A robot reducer's output is built in two halves round a pair of discs. This part closes the rear and carries the rear bearings.

Depths count rearward from the face where it meets three posts; angles are from crank 1, anticlockwise as seen from the front, and repeat every 120°.
- Posts at 60°: M10 threads at radius 36, 8 mm taper pins at radius 52 and 70°
- The arm's M12 bolts pass through at radius 52 and 50°
- Main bearing inner ring, 130 mm bore, ends at 16; a spacer of 1.7 to 2.4 mm follows, and the ring needs firm backing to preload it
- Ring rib 143 mm, to be left reachable for a puller
- Crank bearing cups, 35 mm, radius 42, no play, ending at 10.75, then a shim and a circlip to 13.45
- Central 40 mm ball bearing, 0 to 12, with 0.3 mm of end float before its circlip
- Space ends at 26
- Half of 2,940 N m crosses the joint
- Must come off for service; 3,000 a year

All the rear bearings must line up with those in the other half. I make the plate from a ductile iron casting and grind its bearing seats while it is screwed and pinned to its own partner. A small cone on the rear face is the match mark.

It is 23 mm thick. The main bearing sits on a 130.02 mm seat, and a lip 5 mm thick and 138 mm across backs the spacer. That leaves 2.5 mm of the ring's rib for a puller.

Taper pins locate without play and come out again, so they take the torque: 1,470/(3 x 0.052)/54 mm² = 174 MPa at peak. The M10 heads sink into 11 mm counterbores, with 12 mm of iron under them. Three M6 threads face the posts, and screws in them jack the plate off. Cup bores are 34.98 mm, a press fit, so the cranks can't shift when torque reverses.

The model, in CadQuery:

```python
"""Rear plate. z = 0 is its rear face and z rises toward the posts, which it meets at z = 23.

Names in _Z are distances from the plane between the two discs, 14 mm in front of the face that meets the posts.
"""

import math
import cadquery as cq

LEAD = 0.5  # lead-in of bores, seats and shaft ends
EDGE = 0.3  # broken edges
UNDERCUT_W, UNDERCUT_DEPTH = 1, 0.3  # round grinding relief at a shoulder
MODULE = 1.75
GEAR_TEETH = 28
PINION_TEETH = 20
CRANKS = 3
CRANK_R = MODULE * (GEAR_TEETH + PINION_TEETH) / 2
DISC_PITCH = 12
MAIN_BORE = 130
MAIN_W = 18
TAPER_OD = 35
TAPER_W = 11.75
BALL_OD = 40
BALL_W = 12
SEAT_FIT = 0.02
CUP_SEAT_D = TAPER_OD - 0.02  # N6, so that the cups can't shift when the torque reverses
CUP_CLIP = dict(t=1.5, groove=37, slot=1.6, lug=5.4, b=3.4, hole=2.5, gap=6.8)  # DIN 472 35 x 1.5
BALL_CLIP = dict(t=1.75, groove=42.5, slot=1.85, lug=5.8, b=3.9, hole=2.5, gap=7)  # DIN 472 40 x 1.75
WASHER_T = 1
SHIM_T = 1.2
CONE_Z = DISC_PITCH + WASHER_T
CUP_Z = CONE_Z + TAPER_W
CUP_CLIP_Z = CUP_Z + SHIM_T
MAIN_Z = DISC_PITCH + MAIN_W
HOLE_R, HOLE_SPREAD = 52, 10
THROUGH_D = 13  # M12 clearance
INNER_Z = 14  # the faces toward the discs
SHOULDER_D = 138
POST_ANGLE = 180 / CRANKS
SPACER_T = 2
PLATE_LIP = 5
BACK_Z = MAIN_Z + SPACER_T + PLATE_LIP
PLATE_T = BACK_Z - INNER_Z
SCREW_R = 36
SCREW_CLEAR_D, COUNTERBORE_D, COUNTERBORE_DEPTH = 11, 17.5, 11
DOWEL_D, DOWEL_L, DOWEL_TAPER = 8, 32, 1 / 50  # taper pin ISO 8736
DOWEL_GRIP = 0.02
DOWEL_HOLE_D = DOWEL_D + DOWEL_TAPER * DOWEL_L / 2 - DOWEL_GRIP  # where the halves meet
LIFT_D = 6
LIFT_R = 58
LIFT_SPREAD = 1
MATCH_R, MATCH_D = 65, 3  # the match mark, behind the post at 300°
BALL_Z = INNER_Z + BALL_W
END_FLOAT = 0.3  # before the rear circlip, so that the two ball bearings are never pinched


def polar(radius, degrees):
    return radius * math.cos(math.radians(degrees)), radius * math.sin(math.radians(degrees))


def turned(*corners):
    """A solid of revolution about z, from the corners (diameter, z) of its closed half section."""
    return cq.Workplane("XZ").polyline([(d / 2, z) for d, z in corners]).close().revolve(360, (0, 0, 0), (0, 1, 0))


def through_hole(d, length, mouth=EDGE):
    """A hole down from z = 0, broken at both mouths."""
    return turned((0, 0), (d + 2 * mouth, 0), (d, -mouth), (d, mouth - length), (d + 2 * mouth, -length), (0, -length))


def taper_hole(d, depth):
    """A taper pin's seat, narrowing up from a broken mouth at z = 0."""
    return turned((0, 0), (d + 2 * EDGE, 0), (d - DOWEL_TAPER * EDGE, EDGE), (d - DOWEL_TAPER * depth, depth), (0, depth))


def undercut(d, shoulder, way):
    """The relief of a ground seat that runs up (1) or down (-1) from its shoulder."""
    return (
        cq.Workplane("XZ")
        .moveTo(d / 2 - UNDERCUT_DEPTH + UNDERCUT_W, shoulder + way * UNDERCUT_W / 2)
        .slot2D(2 * UNDERCUT_W, UNDERCUT_W)
        .revolve(360, (0, 0, 0), (0, 1, 0))
    )


def bearing_bore(d, length, clip_z, clip):
    """A bore down from z = 0 with a lead-in at each end, and the groove of the circlip, clip_z deep, that backs the outer ring."""
    far = clip_z + clip["t"]
    near = far - clip["slot"]
    return turned((0, 0), (d + 2 * LEAD, 0), (d, -LEAD), (d, -near), (clip["groove"], -near), (clip["groove"], -far), (d, -far),
                  (d, EDGE - length), (d + 2 * EDGE, -length), (0, -length))


def on_posts(radius, aside=0):
    return [polar(radius, POST_ANGLE + aside + 360 * k / CRANKS) for k in range(CRANKS)]


CRANK_SPOTS = [polar(CRANK_R, 360 * k / CRANKS) for k in range(CRANKS)]
THROUGH_SPOTS, DOWEL_SPOTS, SCREW_SPOTS = on_posts(HOLE_R, -HOLE_SPREAD), on_posts(HOLE_R, HOLE_SPREAD), on_posts(SCREW_R)
LIFT_SPOTS = on_posts(LIFT_R, LIFT_SPREAD)
MATCH_SPOT = on_posts(MATCH_R)[-1]

# Plate and carrier are a matched pair: all their bearing seats are ground while they are screwed and pinned together
plate = (
    cq.Workplane("XY")
    .circle(SHOULDER_D / 2)
    .extrude(PLATE_LIP)
    .faces("<Z").edges().chamfer(LEAD)
    .faces(">Z").edges().chamfer(EDGE)
)
seat = (
    cq.Workplane("XY")
    .circle((MAIN_BORE + SEAT_FIT) / 2)
    .extrude(PLATE_T)
    .faces(">Z").edges().chamfer(LEAD)
)
plate = plate.union(seat).cut(undercut(MAIN_BORE, PLATE_LIP, 1))

ball_bore = bearing_bore(BALL_OD, PLATE_T, BALL_Z + END_FLOAT - INNER_Z, BALL_CLIP)
plate = plate.cut(ball_bore.translate((0, 0, PLATE_T)))
cup_bore = bearing_bore(CUP_SEAT_D, PLATE_T, CUP_CLIP_Z - INNER_Z, CUP_CLIP)
for x, y in CRANK_SPOTS:
    plate = plate.cut(cup_bore.translate((x, y, PLATE_T)))

for spots, d in ((THROUGH_SPOTS, THROUGH_D), (DOWEL_SPOTS, DOWEL_HOLE_D), (LIFT_SPOTS, LIFT_D)):
    for x, y in spots:
        plate = plate.cut(through_hole(d, PLATE_T).translate((x, y, PLATE_T)))
for x, y in DOWEL_SPOTS:
    plate = plate.cut(taper_hole(DOWEL_HOLE_D + DOWEL_TAPER * PLATE_T, PLATE_T).translate((x, y, 0)))

plate = plate.cut(turned((0, 0), (MATCH_D, 0), (0, MATCH_D / 2)).translate((*MATCH_SPOT, 0)))

screws = cq.Workplane("XY").pushPoints(SCREW_SPOTS)
plate = plate.cut(screws.circle(SCREW_CLEAR_D / 2).extrude(PLATE_T))
plate = plate.cut(screws.circle(COUNTERBORE_D / 2).extrude(COUNTERBORE_DEPTH))

result = plate
```
